The moving jaw of a model train coupler. Datum: its pivot, y outward, z = 0 on the floor that it turns on.

- Pivot: a 2 mm rivet. The housing's roof is at z = 4.9, and its ear, radius 2.1 mm, goes on up to z = 7.3.
- Lock: a 1.2 mm pin comes down at (−3.9, −5.2). Locked, it ends at z = 1.7; it lifts 2.5 mm. While the jaw is open, the jaw must hold the pin up.
- Travel: 56° open, 4° past shut.
- A torsion spring, 3.6 mm inside and 1.2 mm high, sits round the pivot with one leg on the jaw.
- Room for the part under the roof: radius 8.5 mm, and 10.1 mm on the side that the other jaw pushes. The wider room starts 37° round from −y toward −x, and the step there stops the jaw past shut.
- Stop for the open jaw: a block under the roof, from radius 7.4 mm outward and down to z = 3.6, with its face 36° round from −y toward −x.
- An identical jaw, turned half round, pushes it shut and then hooks behind it. The pull is 5 N, about 4 mm from the pivot.

Quantity: 40,000 a year.

Zinc, die cast and painted, suits a small solid piece with a smooth working profile. It parts on top of the tail.

The tail is a 3 mm thick sector of 8.2 mm radius. It reaches far enough round to lie under the whole lock pin when the jaw is 56° open, so the pin waits on it. The lock hole is 2 mm for a 1.2 mm pin, and its centre is set 0.4 mm round from the pin. Shut, the pin bears on the hole's edge with no slack. Turned 4° further, the hole moves 0.45 mm, the pin is almost central, and it drops freely.

The nose stands 7 mm high, so couplers at slightly different heights still hook. The heel is one smooth curve for the other jaw to slide along. A 3.4 mm spigot centres the spring, a boss below keeps the tail 0.3 mm off the floor, and a lug on the rim stops the jaw when open.

The model, in build123d:

```python
"""Knuckle. The pivot is the z axis, and z = 0 the top of the tail."""

from math import atan2, cos, degrees, hypot, radians, sin
from build123d import *

DRAFT, ROOT_R = 1, 0.4
BASE = (Align.CENTER, Align.CENTER, Align.MIN)
HANG = (Align.CENTER, Align.CENTER, Align.MAX)
BOLSTER_Z = 11
ROOF_T = 2.4
HOOD_H = 4.9
KNUCKLE_X = 3.9
EAR_R = 2.1
OPEN_ANGLE = 56
PLAY = 0.3
PIN_PLAY = 0.15
BULB_AT, BULB_R, NOSE_HOLLOW, NOSE_SHOULDER, SHOULDER_R, NOSE_ROOT, NOSE_BACK = (-4.1, 1.9), 0.7, (-3, 1.6), (-1.8, 3.1), 1.5, (1.2, 1.7), -0.7
HEEL, HEEL_R, HEEL_TIP = [(-2.2, -2.1), (-5, -3.2)], 9.8, (48, 41)
TAIL_R, TAIL_T, TAIL_END, STOP_R, STOP_ANGLE, SEAT_Y, SEAT = 8.2, 3, -30, 7.4, 36, -4, (0.9, 1.2)
SPIGOT_D, SPIGOT_H = 3.4, 1.4
PIN_D = 2
SPRING_WIRE = 0.2
SPRING_R = 1.9
LOCK_D = 1.2
LOCK_HOLE = 2
LOCK_Y = -5.2
ROOF_Z = BOLSTER_Z + HOOD_H
TAIL_Z = BOLSTER_Z + PLAY + TAIL_T
SEAT_H = ROOF_Z - TAIL_Z - PLAY
LOCK_R = hypot(KNUCKLE_X, LOCK_Y)
LOCK_ANGLE = degrees(atan2(KNUCKLE_X, -LOCK_Y) + (LOCK_HOLE - LOCK_D) / 2 / LOCK_R)


def drafted(outline, height, angle=DRAFT):
    """A prism from z = 0, up or down, that narrows away from there."""
    with BuildPart() as body:
        extrude(outline, abs(height), dir=(0, 0, height))
        draft(body.faces().filter_by(lambda f: abs(f.normal_at().Z) < 0.5), Plane((0, 0, 0), z_dir=(0, 0, height)), angle)
    return body.part


def round_pivot(radius, angle):
    """A point about the knuckle's pivot, in degrees of opening from the side toward the car."""
    return (-radius * sin(radians(angle)), -radius * cos(radians(angle)))


def sector(radius, start, end):
    with BuildLine() as outline:
        arc = ThreePointArc(*[round_pivot(radius, a) for a in (end, (start + end) / 2, start)])
        Polyline(arc @ 1, (0, 0), arc @ 0)
    return Face(outline.wire())


with BuildSketch() as nose:
    with BuildLine():
        bulb = CenterArc(BULB_AT, BULB_R, 105, 195)
        FilletPolyline(bulb @ 0, NOSE_SHOULDER, NOSE_ROOT, radius=SHOULDER_R)
        Polyline(bulb @ 1, NOSE_HOLLOW, (0, NOSE_HOLLOW[1]), NOSE_ROOT)
    make_face()
with BuildSketch() as beside_ear:
    add(nose.sketch)
    Circle(EAR_R + PLAY, mode=Mode.SUBTRACT)
    with Locations((NOSE_BACK, 0)):
        Rectangle(TAIL_R, TAIL_R, align=Align.MIN, mode=Mode.SUBTRACT)
# The other car's nose, open or shut, slides along the heel's one smooth face and turns the knuckle
with BuildSketch() as plan:
    with BuildLine():
        heel = ThreePointArc(*HEEL, round_pivot(HEEL_R, HEEL_TIP[0]))
        Polyline(heel @ 1, round_pivot(HEEL_R, HEEL_TIP[1]), (0, 0), (0, NOSE_HOLLOW[1]), (HEEL[0][0], NOSE_HOLLOW[1]), heel @ 0)
    make_face()
    add([nose.sketch, sector(TAIL_R, TAIL_END, HEEL_TIP[1])])
    Circle(EAR_R)
    fillet([plan.vertices().sort_by_distance(corner)[0] for corner in (HEEL[0], round_pivot(TAIL_R, TAIL_END))], ROOT_R)
    # The lock pin drops into this hole, and rides on the tail behind it all the while that the knuckle is open
    with Locations(round_pivot(LOCK_R, LOCK_ANGLE)):
        Circle(LOCK_HOLE / 2, mode=Mode.SUBTRACT)
with BuildPart() as knuckle:
    add(drafted(plan.sketch, -TAIL_T))
    add(drafted(beside_ear.sketch, ROOF_Z + ROOF_T - TAIL_Z, 0.6))
    # Stop lug, seat of the spring's leg, spigot for its coil and thrust boss
    with BuildSketch():
        add(plan.sketch & sector(HEEL_R, -90, STOP_ANGLE - OPEN_ANGLE))
        Circle(STOP_R, mode=Mode.SUBTRACT)
    extrude(amount=SEAT_H, dir=(0, 0, 1))
    with Locations((-SPRING_R - SPRING_WIRE / 2, SEAT_Y)):
        Box(*SEAT, SEAT_H, align=(Align.MAX, Align.MIN, Align.MIN))
    Cylinder(SPIGOT_D / 2, SPIGOT_H, align=BASE)
    Cylinder(SPIGOT_D / 2, TAIL_T + PLAY, align=HANG)
    Hole((PIN_D + PIN_PLAY) / 2)

result = knuckle.part
```
